A coloured ring finishes the top of a delivery robot's base, between the two skirts below and a dished lid inside it. Heights are from the ground: the skirts end at 198 mm in a full oval of 540 by 540 mm with 3 mm walls, and the lid's flat underside lies at 200 mm, its edge 4.2 mm inside the oval, but about 9 mm at the middle of the front, with screws in cups that stand on the chassis; at the front a flat for a sensor window is sunk to 264 mm from the centre, about 112 mm wide at 198 mm and widening upward, and the ring must follow it. A lidar looks out just above, so nothing may rise beyond 214 mm; 2,000 rings are needed a year, and guests see them close up.

The lid is already screwed down, so the ring needs no fixings of its own: it is caught between lid and skirts. A plain ledge wouldn't be clamped, because the lid's screw cups stop on the chassis just as the ledge fills the gap, and a tenth or two of tolerance would let it rattle. So the ledge has a rib 0.3 mm high on its top, 10 mm in from the oval along the sides and rear, and the lid's edge bends a little as it presses on that. I mould it in red ABS, coloured through, so that scuffs don't show another colour.

- The section is an L. A 2 mm ledge fills the gap from 198 to 200 mm and reaches 14 mm in from the oval, so the lid overlaps it by nearly 10 mm, and by about 5 mm at the front.
- The upright rim ends at 212 mm, under the lidar's view. It tapers from about 3.5 mm thick at the ledge to 2.2 mm at the top.
- Its outside leans in 1.2 mm and its inside opens upward, so the ring leaves the mould straight along its axis. Beside the sensor flat, about 67 mm to either side of the middle, an inside that followed the flat as it widens would lean in by about 0.8 mm toward the top and lock on the core. So the step's inside narrows upward instead, and the wall there tapers from about 4 mm at the ledge to 2.3 mm at the top.
- The inside corner is rounded 1.2 mm, because a slender ring like this would crack there first.
- At the front the rim steps back round the sensor flat with a wall behind it that tapers from 2.5 mm to 2.2 mm at the top.

The part in CadQuery (millimetres):

```python
"""Red trim."""

import math
import cadquery as cq

BASE_CENTRE = 14  # each skirt's oval has its middle behind the seam, so that its sides have draft
BASE_HALF = 270.2206  # the base's half width, and its depth from the seam, at the trim's foot
BASE_POWER = 2.69


def on_oval(angle):
    s, c = math.sin(angle), math.cos(angle)
    r = (abs(s) ** BASE_POWER + abs(c) ** BASE_POWER) ** (-1 / BASE_POWER)
    return s * r * BASE_HALF, BASE_CENTRE - c * r * (BASE_HALF + BASE_CENTRE)


def loop(points):
    edge = cq.Edge.makeSpline([cq.Vector(*p) for p in points], periodic=True, parameters=list(range(len(points) + 1)))
    return cq.Wire.assembleEdges([edge])


def both_sides(half):
    """A symmetrical outline, from its right half."""
    return (*half, *((-x, y) for x, y in half[-2:0:-1]))


def grown(points, by):
    """A clockwise outline, moved outward; an anticlockwise one, like this ring's, moves inward."""
    out = []
    for k, (u, v) in enumerate(points):
        a, b = points[k - 1], points[(k + 1) % len(points)]
        out.append((u - by * (b[1] - a[1]) / math.dist(a, b), v + by * (b[0] - a[0]) / math.dist(a, b)))
    return out


def ruled(first, last):
    """A solid with ruled sides from one outline to the other, and flat ends."""
    faces = [cq.Face.makeRuledSurface(a, b) for a, b in zip(first.Edges(), last.Edges())]
    faces += [cq.Face.makeFromWires(first), cq.Face.makeFromWires(last)]
    return cq.Workplane(obj=cq.Solid.makeSolid(cq.Shell.makeShell(faces)).fix())


TRIM_FOOT = 198
TRIM_TOP = 212
DRAFT = math.tan(math.radians(0.6))
RECESS_Y, RECESS_W, RECESS_Z = -264, 102, 174  # the flat that carries the sensor window


def recess():
    """The sunk flat under the trim; it widens upward and outward, and has the trim's draft."""
    def outline(y, wide, flare, low):
        corners = ((-wide, low), (wide, low), (wide + flare, 230), (-wide - flare, 230))
        return cq.Wire.makePolygon([cq.Vector(x, y + DRAFT * (z - TRIM_FOOT), z) for x, z in corners], close=True)
    return ruled(outline(RECESS_Y, RECESS_W / 2, 12, RECESS_Z), outline(RECESS_Y - 12, RECESS_W / 2 + 14, 62, RECESS_Z - 6))


TRIM_WALL = 2.5
TRIM_LEDGE = 14
RIM_R = 1.2
STEP_W = 120  # the step behind the sunk flat, at the rim's top
RIB_AT, RIB_W, RIB_H, RIB_FROM = 10, 1, 0.3, -150  # the lid presses on this rib, so that the ring can't rattle; it runs from here to the rear


def base_band(inset, z0, z1, lean=0):
    """A slice of the base's oval; lean is its draft."""
    seam = math.acos(BASE_CENTRE / (BASE_HALF + BASE_CENTRE))
    quarter = [on_oval(seam * k / 12) for k in range(13)]
    points = both_sides([*quarter, *((x, -y) for x, y in quarter[-2::-1])])

    def outline(z, more):
        return loop([(x, y, z) for x, y in grown(points, more)])
    return ruled(outline(z0, inset), outline(z1, inset + lean))


def room_step():
    """The step in the room behind the sunk flat; it narrows upward, though the flat widens, so that the core comes out."""
    def outline(y, wide):
        corners = ((-1, TRIM_FOOT), (1, TRIM_FOOT), (1, TRIM_TOP + 2), (-1, TRIM_TOP + 2))
        return cq.Wire.makePolygon(
            [cq.Vector(x * (wide - DRAFT * (z - TRIM_TOP)), y - DRAFT * (z - TRIM_FOOT), z) for x, z in corners], close=True
        )
    return ruled(outline(RECESS_Y + TRIM_WALL, STEP_W / 2), outline(RECESS_Y + TRIM_WALL - 12, STEP_W / 2 + 50))


ledge = TRIM_FOOT + 2
room = (
    base_band(TRIM_WALL + 1.2, ledge, TRIM_TOP + 1, -0.3)
    .cut(room_step())
    .faces("<Z").edges().fillet(RIM_R)
)
front = cq.Workplane("XY", origin=(-300, RIB_FROM - 200, ledge - 10)).box(600, 200, 20, centered=False)
rib = (
    base_band(RIB_AT - RIB_W / 2, ledge - 1, ledge + RIB_H, 0.1)
    .cut(base_band(RIB_AT + RIB_W / 2, ledge - 2, ledge + 1, -0.1))
    .cut(front)
)
trim = (
    base_band(0, TRIM_FOOT, TRIM_TOP, 1.2)
    .cut(room)
    .cut(base_band(TRIM_LEDGE, TRIM_FOOT - 1, ledge + 1, -0.1))
    .union(rib)
    .cut(recess())
)

result = trim
```
